Two straight rails on a granite slab guide the gantry of a wafer stage, each by its inner flank, on which two air pads of 110 mm run with a 5 to 10 µm film, centred 57 mm above the stone and pressing with up to 2 kN each. Measured outward from that flank, the top carries limit flags at 2 to 10 mm and an encoder scale at 54 to 62 mm that reaches 660 mm forward of the rail's middle; magnets on the gantry pass at 64 to 82 mm, 125.5 mm above the stone, and pull with 4 x 290 N over a 0.5 mm gap, and a hanger passes at 89 mm. Buffers, 22 mm inward of the flank, push lengthwise with 5.4 kN on a stop on top, 20 mm behind the middle and 121 mm above the stone, or on a block at the rear end, 715 mm behind the middle and 84 mm above the stone; right and left together need 24 a year.

Steel is needed because the magnets pull on the rail itself. C45 is milled, stress relieved and only then ground on seat, top and both flanks, so that it stays straight under a film of a few µm. Nickel plating keeps off rust.

The outer half sets the width of 85 mm: it holds half a 20 mm counterbore for the screws, the scale and the magnets' lane. It leaves 4 mm to the hanger. The height of 125 mm covers the pads, which reach up to 112 mm, and sets the magnets' gap.

Eight M12 screws, 195 mm apart, hold the rail down, with their heads 5 mm below the top. The stop and the end block get M10 threads. All holes lie on the centre line or evenly about it, so one rail serves either side.

85 x 125 x 1430 mm of steel is about 119 kg, so two M12 threads on top take eye bolts.

CAD program (CadQuery, mm):

```python
"""Guide rail, with y to the rear and z up from the stone.

The origin is the middle of its seat: the inner flank lies at x = -42.5 on the right rail, and at x = 42.5 on the left one.
"""

import math
import cadquery as cq

Y_BUFFER_H = (121, 84)
RAIL_X, RAIL_H, RAIL_L, RAIL_PITCH = (655, 740), 125, 1430, 195
DOG_Y = (-10, 50)
STOP_T = 25
METRIC = {3: (0.5, 3.4, 5.5, 6.5, 2.5), 4: (0.7, 4.5, 7, 8, 3), 5: (0.8, 5.5, 8.5, 10, 4), 6: (1, 6.6, 10, 11, 5),
          8: (1.25, 9, 13, 15, 6), 10: (1.5, 11, 16, 18, 8), 12: (1.75, 13.5, 18, 20, 10), 16: (2, 18, 24, 28, 14), 30: (3.5, 33, 45, 48, 22)}
POINT = 0.5 / math.tan(math.radians(59))
RAIL_GRIP = 108


def mid(pair):
    return (pair[0] + pair[1]) / 2


def span(pair):
    return pair[1] - pair[0]


def about(size, middle=0):
    return middle - size / 2, middle + size / 2


def core(d):
    """The tapping drill."""
    return math.ceil(round(10 * (d - METRIC[d][0]), 3)) / 10


def run_on(d, depth):
    return depth + math.ceil(2 * METRIC[d][0])


def thread_depth(d, length, grip):
    """The depth of thread for a screw with grip under its head."""
    return math.ceil(length - grip + 1.5 * METRIC[d][0])


def tap(places, d, depth):
    """A blind thread, with the core drill run on past it."""
    r, drilled = core(d) / 2, run_on(d, depth)
    tool = (
        cq.Workplane("XZ")
        .polyline([(0, 0), (d / 2, 0), (d / 2, -depth), (r, -depth), (r, -drilled), (0, -drilled - POINT * 2 * r)])
        .close()
        .revolve(360, (0, 0, 0), (0, 1, 0))
        .val()
    )
    return places.eachpoint(lambda loc: tool.moved(loc), True)


top = cq.Workplane("XY", origin=(0, 0, RAIL_H))
rear = cq.Workplane("ZX", origin=(0, RAIL_L / 2, Y_BUFFER_H[1]))

part = (
    cq.Workplane("XY")
    .box(span(RAIL_X), RAIL_L, RAIL_H, centered=(True, True, False))
    .edges("|Y")
    .chamfer(1.5)
)

# rail screws
part = (
    part.copyWorkplane(top)
    .rarray(1, RAIL_PITCH, 1, 8)
    .cboreHole(METRIC[12][1], METRIC[12][3], RAIL_H - RAIL_GRIP)
)

# for two eye bolts
part = part.cut(tap(top.pushPoints([(0, y) for y in about(4 * RAIL_PITCH)]), 12, 24))

# for the stop on top
part = part.cut(tap(top.pushPoints([(0, y) for y in about(36, mid(DOG_Y))]), 10, thread_depth(10, 25, 5)))

# for the block at the rear end
part = part.cut(tap(rear.pushPoints([(0, x) for x in about(44)]), 10, thread_depth(10, 45, STOP_T)))

result = part
```
